Air leaking under the cover of a robot vacuum's dust bin is suction lost at the floor. This seal closes that joint.

What it must fit:
- Bin rim: flat, 134 x 113.5 mm outside, 12 mm corner radius, 2.5 mm wide.
- Cover: a flat underside that sits 1.4 mm above the rim when latched, with the seal's push taking up the 0.1 mm of play in the hooks. It carries a lip that starts 2.65 mm inside the rim's outer edge. Beside each latch leg, a slot in it reaches 1.2 mm inside that edge.
- Latch legs pass 1.15 mm outside the rim on both sides.

What it must do:
- Seal against about 1 kPa, with fine dust inside.
- Stay on the cover when that is taken off, perhaps every day.
- Close under the push of two light snap hooks.
- Allow for slight warp in both mouldings.

Needed: 100,000 a year.

With only light hooks to close it, the seal has to be soft: foam rather than solid rubber. It is 2 mm thick and closes to 1.4 mm. That 30 % squeeze leaves 0.6 mm to follow warped edges.

An adhesive face holds it to the cover, so it can't fall into the dust when the bin is emptied.

The strip's inner edge lies 2.6 mm inside the rim's outline, 0.05 mm from the cover's lip. The lip therefore guides it as it is laid. Its outer edge stands 0.45 mm beyond the rim, which makes the strip 3.05 mm wide: it covers the whole 2.5 mm wall with some to spare, and still passes the latch legs with 0.7 mm of room. Beside the slots, 1.3 mm of the wall still seals.

Cutting it as one closed ring on a steel-rule die avoids a butt joint, which would leak. The foam inside the ring is waste, but the tool is cheap and laying one ring is quick.

The part in FreeCAD (millimetres):

```python
"""Cover gasket."""

import FreeCAD as App
import Part
from FreeCAD import Vector

BIN_X = 67
BIN_Y = (-69, 44.5)
BIN_R = 12
COVER_GASKET = (-0.45, 2.6, 2)


def prism(x0, x1, y0, y1, r, height):
    """A box with its upright edges rounded."""
    box = Part.makeBox(x1 - x0, y1 - y0, height, Vector(x0, y0, 0))
    upright = [e for e in box.Edges if e.BoundBox.ZLength > height / 2]
    return box.makeFillet(r, upright)


def bin_prism(inset, height):
    return prism(inset - BIN_X, BIN_X - inset, BIN_Y[0] + inset, BIN_Y[1] - inset, BIN_R - inset, height)


outer, inner, thick = COVER_GASKET
gasket = bin_prism(outer, thick).cut(bin_prism(inner, thick))

result = gasket
Part.show(result)
```
